This part closes the bottom of a torch lifter and takes the blow when the slide runs down too far.

Origin: the ram's axis, at the housing's lower end. The 50 mm ram slides through without touching. A rubber wiper, 80 mm across and 3 mm thick, is glued underneath, from z = 0 to 3. The lifter's back plate has its front face at y = 74. Two countersunk M5 screws come through it at x = ±36, z = 9, and reach 13 mm forward. The housing's inner faces are at x = ±54 and y = -60. A rubber buffer, 20 mm high with an M6 stud, stands at x = 0, y = 38; the slide comes no lower than z = 35. Sensor leads leave through an 11 mm grommet at x = 45, y = 30.

The slide can press on the buffer with 840 N. Spatter and dust come from below. 400 a year.

The slide's lowest point is z = 35 and the buffer is 20 mm high, so the foot's top is at z = 15. The wiper takes the first 3 mm, which leaves a plate 12 mm thick. I mill it from 6061 and anodise it black.

It is 107.6 × 133.5 mm, with 0.2 mm to the housing at each side and 0.5 mm in front, so little dust gets past. The ram's hole is 52 mm: the wiper touches the ram, the metal does not.

The buffer's 840 N acts 36 mm from the back plate, a moment of 30 N m. At the root that bends the plate by 12 MPa. The two screws sit at half thickness, 6 mm above the lower edge, so together they see 5 kN, or 2.5 kN each. Their M5 threads are 14.5 mm deep, to suit aluminium. A tapped M6 hole takes the buffer, and the 11 mm hole the grommet.

CAD program (CadQuery, mm):

```python
"""Lifter foot."""

import cadquery as cq

PITCH = {3: 0.5, 4: 0.7, 5: 0.8, 6: 1, 8: 1.25, 10: 1.5, 12: 1.75, 16: 2}
CORE = {3: 2.5, 4: 3.3, 5: 4.2, 6: 5, 8: 6.8, 10: 8.5, 12: 10.2, 16: 14}

ROLLER_W = 16
ROLLER_GAP = 4
SHAFT_Y = -137
PLATE_T = 15
PLATE_BACK = SHAFT_Y - ROLLER_W / 2 - ROLLER_GAP
PLATE_FRONT = PLATE_BACK - PLATE_T
LIFTER_AT = (0, -250, -148)
BODY_W = 116
BODY_FRONT = -64
BODY_T = 4
BACK_Y, BACK_T = PLATE_FRONT - LIFTER_AT[1], 12
BACK_FACE, BACK_W = BACK_Y - BACK_T, BODY_W - 2 * BODY_T - 0.4
WIPER_T = 3
LIFT_FOOT_T = 12
GROMMET_HOLE = 11
LIFT_FOOT_SCREWS = [(x, BACK_FACE, WIPER_T + LIFT_FOOT_T / 2) for x in (-36, 36)]
RAM_D = 50
LIFT_BUFFER_Y = 38
SENSOR_HOLE = (45, 30)


def blind_tap(d, depth):
    """A thread of that depth, drilled three pitches deeper."""
    core, floor = CORE[d] / 2, depth + 3 * PITCH[d]
    return (
        cq.Workplane("XY")
        .polyline([
            (0, 0),
            (d / 2, 0),
            (d / 2, -depth),
            (core, -depth),
            (core, -floor),
            (0, -floor - 0.6 * core),
        ])
        .close()
        .revolve(360, (0, 0, 0), (0, 1, 0))
    )


front = BODY_FRONT + BODY_T + 0.5
foot = (
    cq.Workplane("XY", origin=(0, front, WIPER_T))
    .box(BACK_W, BACK_FACE - front, LIFT_FOOT_T, centered=(True, False, False))
    .faces(">Z")
    .workplane(origin=(0, 0, 0))
    .pushPoints([(0, 0)])
    .hole(RAM_D + 2)
    .pushPoints([(0, LIFT_BUFFER_Y)])
    .hole(6)
    .pushPoints([SENSOR_HOLE])
    .hole(GROMMET_HOLE)
)
for spot in LIFT_FOOT_SCREWS:
    foot = foot.cut(blind_tap(5, 14.5).translate(spot))

result = foot
```
